Two racks of module 0.8 and 20 degrees, with pitch lines 8.8 mm either side of the axis, swing this hollow spindle of a rotary table through 190 degrees with up to 3.1 N m. Heights count from the housing's mounting face: the racks are centred at 16 mm, a 12 mm bore bearing lies from 3 to 8 and a 30 mm bore bearing from 34 to 41, inside a room 22 mm wide up to 30 mm and 38.5 mm wide above. The table's pilot comes down into the upper bearing to 38.3 mm and is held by six M4 screws on an 18 mm circle and clocked by a 3 mm dowel at 12 mm radius, midway between two screws and in line with a tooth; an 8 mm cable bundle passes through, the bearings carry up to 465 N above and 440 N below, and 4,000 are needed each year.

An 8.8 mm pitch radius at module 0.8 means 22 teeth. They are 10.6 mm wide and leave room for a 9 mm bore. The cables would chafe on sharp ends as the spindle swings, so I round both edges of the bore to 0.5 mm. I turn the blank from 42CrMo4, hob the teeth, induction harden them and grind the journals.

The head has a 32 mm shoulder under the upper bearing, which fixes the height. Its journal is 30.005 mm, lightly tight. The foot is 11.99 mm and slides in the lower bearing, with its shoulder 0.5 mm clear, so the spindle goes in without a press and isn't located twice.

Between teeth and head I leave a 12.8 mm neck, 11.5 mm long, for a 24 mm hob to run out. At 3.1 N m the neck sees 10 MPa in shear, and 440 N at the foot bends it with at most 440 × 27.3 / 156 = 77 MPa. The head stops at 38 mm, just short of the table's pilot, so the screws clamp the bearing ring.

CAD program (CadQuery, mm):

```python
"""Pinion."""

import math
import cadquery as cq

LEAD = 0.3  # lead-in at the mouths of holes
BORE_Z = 16
CENTRING_DEPTH = 2.5
CENTRING_CLEAR = 0.5
UPPER = (30, 42, 7, 33.8, 38.2)  # 6806
LOWER = (12, 21, 5, 14.9, 18.1)  # 6801
UPPER_Z, LOWER_Z = 34, CENTRING_DEPTH + CENTRING_CLEAR
LOWER_TOP = LOWER_Z + LOWER[2]
MODULE, TEETH, PRESSURE_ANGLE, BACKLASH = 0.8, 22, 20, 0.06
PITCH_R = MODULE * TEETH / 2
TOOTH_PITCH = math.pi * MODULE
NECK_D, NECK_FILLET = 12.8, 0.5
FOOT_SHOULDER_D, FOOT_SHOULDER_Z = 14.4, LOWER_TOP + 0.5  # the foot floats in the lower bearing, since the upper one sets the height
GEAR_W = 10.6
GEAR_Z0, GEAR_Z1 = BORE_Z - GEAR_W / 2, BORE_Z + GEAR_W / 2
RELIEF_W, RELIEF_DEPTH = 0.7, 0.15  # run-out for the grinding wheel
SHOULDER_D = 32
HEAD_Z0, HEAD_Z1 = 32.8, 38  # the neck under the head lets a 24 mm hob run out
JOURNAL_DS = (LOWER[0] - 0.01, UPPER[0] + 0.005)  # g5, sliding in the lower bearing; k5 in the upper
DOWEL_D = 3
DOWEL_R = 12
DOWEL_FIT = 0.02  # tight in the pinion, free in the table
THROUGH_D, THROUGH_EDGE = 9, 0.5  # rounded at both ends, so that the cables don't chafe
TABLE_M = 4
TABLE_SCREWS = 6
TABLE_SCREW_R = 9
TABLE_SCREW_ANGLE = 30


def polar(r, angle):
    return r * math.cos(math.radians(angle)), r * math.sin(math.radians(angle))


def gear_section():
    """Involute teeth, the first on +x."""
    alpha = math.radians(PRESSURE_ANGLE)
    base, root, outside = PITCH_R * math.cos(alpha), PITCH_R - 1.25 * MODULE, PITCH_R + MODULE
    involute = lambda a: math.tan(a) - a
    half = lambda r: math.degrees((TOOTH_PITCH / 2 - BACKLASH) / 2 / PITCH_R + involute(alpha) - involute(math.acos(min(base / r, 1))))
    radii = [base + (outside - base) * k / 4 for k in range(5)]
    step = 360 / TEETH
    gear = cq.Workplane("XY", origin=(0, 0, GEAR_Z0)).moveTo(*polar(root, -half(base)))
    for a in (step * k for k in range(TEETH)):
        gear = (
            gear.lineTo(*polar(base, a - half(base)))
            .spline([polar(r, a - half(r)) for r in radii[1:]], includeCurrent=True)
            .threePointArc(polar(outside, a), polar(outside, a + half(outside)))
            .spline([polar(r, a + half(r)) for r in reversed(radii[:-1])], includeCurrent=True)
            .lineTo(*polar(root, a + half(base)))
            .threePointArc(polar(root, a + step / 2), polar(root, a + step - half(base)))
        )
    return gear.close()


def pinion_outline():
    """The outside of the blank, from foot to head."""
    foot, head = (d / 2 for d in JOURNAL_DS)
    shoulder, neck, gear = FOOT_SHOULDER_D / 2, NECK_D / 2, PITCH_R + MODULE
    return [(foot - LEAD, LOWER_Z), (foot, LOWER_Z + LEAD), (foot, FOOT_SHOULDER_Z), (shoulder, FOOT_SHOULDER_Z), (shoulder, GEAR_Z0), (gear - 0.5, GEAR_Z0), (gear, GEAR_Z0 + 0.5), (gear, GEAR_Z1),
            (neck, GEAR_Z1), (neck, HEAD_Z0), (SHOULDER_D / 2 - LEAD, HEAD_Z0), (SHOULDER_D / 2, HEAD_Z0 + LEAD), (SHOULDER_D / 2, UPPER_Z),
            (head, UPPER_Z), (head, HEAD_Z1 - LEAD), (head - LEAD, HEAD_Z1)]


pinion = (
    cq.Workplane("XZ")
    .polyline([(THROUGH_D / 2, LOWER_Z), *pinion_outline(), (THROUGH_D / 2, HEAD_Z1)])
    .close()
    .revolve(360, (0, 0, 0), (0, 1, 0))
)
for d, r in ((NECK_D, NECK_FILLET), (THROUGH_D, THROUGH_EDGE)):
    pinion = pinion.edges("%CIRCLE").filter(lambda e: math.isclose(e.radius(), d / 2, abs_tol=1e-6)).fillet(r)

for d, z in zip(JOURNAL_DS, (FOOT_SHOULDER_Z - RELIEF_W, UPPER_Z)):
    pinion = pinion.cut(cq.Workplane("XY", origin=(0, 0, z)).circle(d / 2 + 1).circle(d / 2 - RELIEF_DEPTH).extrude(RELIEF_W))

tooth_spaces = (
    cq.Workplane("XY", origin=(0, 0, GEAR_Z0))
    .circle(PITCH_R + 2 * MODULE)
    .extrude(GEAR_W)
    .cut(gear_section().extrude(GEAR_W))
)
pinion = pinion.cut(tooth_spaces)

pinion = (
    pinion.faces(">Z")
    .workplane(origin=(0, 0, HEAD_Z1))
    .polarArray(TABLE_SCREW_R, TABLE_SCREW_ANGLE, 360, TABLE_SCREWS)
    .cskHole(TABLE_M, TABLE_M + 2 * LEAD, 90, HEAD_Z1 - HEAD_Z0)
    .faces(">Z")
    .workplane(origin=(0, 0, HEAD_Z1))
    .pushPoints([(DOWEL_R, 0)])
    .cskHole(DOWEL_D - DOWEL_FIT, DOWEL_D - DOWEL_FIT + 2 * LEAD, 90, HEAD_Z1 - HEAD_Z0)
)

result = pinion
```
